The cylinder that raises a ship's gangway lifts and tips its foot bracket when its brake slams shut, and this arm must hold the bracket down against about 10.5 kN. It is welded to the vertical outer face of an 80 mm high steel frame tube. Taking the middle of that joint as datum, it carries two upright posts of 36 mm diameter, one 238 mm behind the face and 166 mm to the side, the other 279 mm behind and 195 mm to the side. 90 mm behind the face it passes an opening in a sheet box that runs from 6 to 122 mm to the side and ends 45 mm above the datum. Salt spray; ten a year.

Both posts lie on one line at 35° to the frame's normal, so a single straight tube reaches them. It is 80 × 80 × 5 mm S235, as high as the frame tube it meets, and welds directly to it. Its top stays 5 mm under the edge of the opening.

The load acts about 315 mm out: 10.5 kN × 0.315 m = 3.3 kN·m. On a section modulus of 33.5 cm³ that is 99 MPa at the root, under half of the steel's 235.

The 380 mm length is sawn at 35° at both ends. One cut lies flat on the frame, and the other is closed by a cap. Two 36 mm holes go through top and bottom walls at 290 and 340 mm, so each post is welded at two levels and cannot tilt. Sawing and a drill jig are all it needs before welding and paint.

The part in CadQuery (millimetres):

```python
"""Outrigger."""

from math import radians, tan
import cadquery as cq

OUTRIGGER_W = 80
OUTRIGGER_H = 80
OUTRIGGER_WALL = 5
OUTRIGGER_R = 8
OUTRIGGER_LENGTH = 380  # measured on its centre line
OUTRIGGER_SPLAY = 35
OUTRIGGER_BOLTS = (290, 340)
OUTRIGGER_POST_D = 36


def oblong(width, height, r):
    """A bar along X with rounded long edges, longer than the outrigger at both ends."""
    return (
        cq.Workplane("YZ", origin=(-OUTRIGGER_W, 0, 0))
        .rect(width, height)
        .extrude(OUTRIGGER_LENGTH + 2 * OUTRIGGER_W)
        .edges("|X")
        .fillet(r)
    )


tube = oblong(OUTRIGGER_W, OUTRIGGER_H, OUTRIGGER_R).cut(
    oblong(
        OUTRIGGER_W - 2 * OUTRIGGER_WALL,
        OUTRIGGER_H - 2 * OUTRIGGER_WALL,
        OUTRIGGER_R - OUTRIGGER_WALL,
    )
)

# The mitred ends, seen from above
skew = OUTRIGGER_W * tan(radians(OUTRIGGER_SPLAY))
mitred = (
    cq.Workplane("XY")
    .polyline([
        (-skew, -OUTRIGGER_W),
        (OUTRIGGER_LENGTH - skew, -OUTRIGGER_W),
        (OUTRIGGER_LENGTH + skew, OUTRIGGER_W),
        (skew, OUTRIGGER_W),
    ])
    .close()
    .extrude(OUTRIGGER_H, both=True)
)

post_holes = (
    cq.Workplane("XY")
    .pushPoints([(x, 0) for x in OUTRIGGER_BOLTS])
    .circle(OUTRIGGER_POST_D / 2)
    .extrude(OUTRIGGER_H, both=True)
)

result = tube.intersect(mitred).cut(post_holes)
```
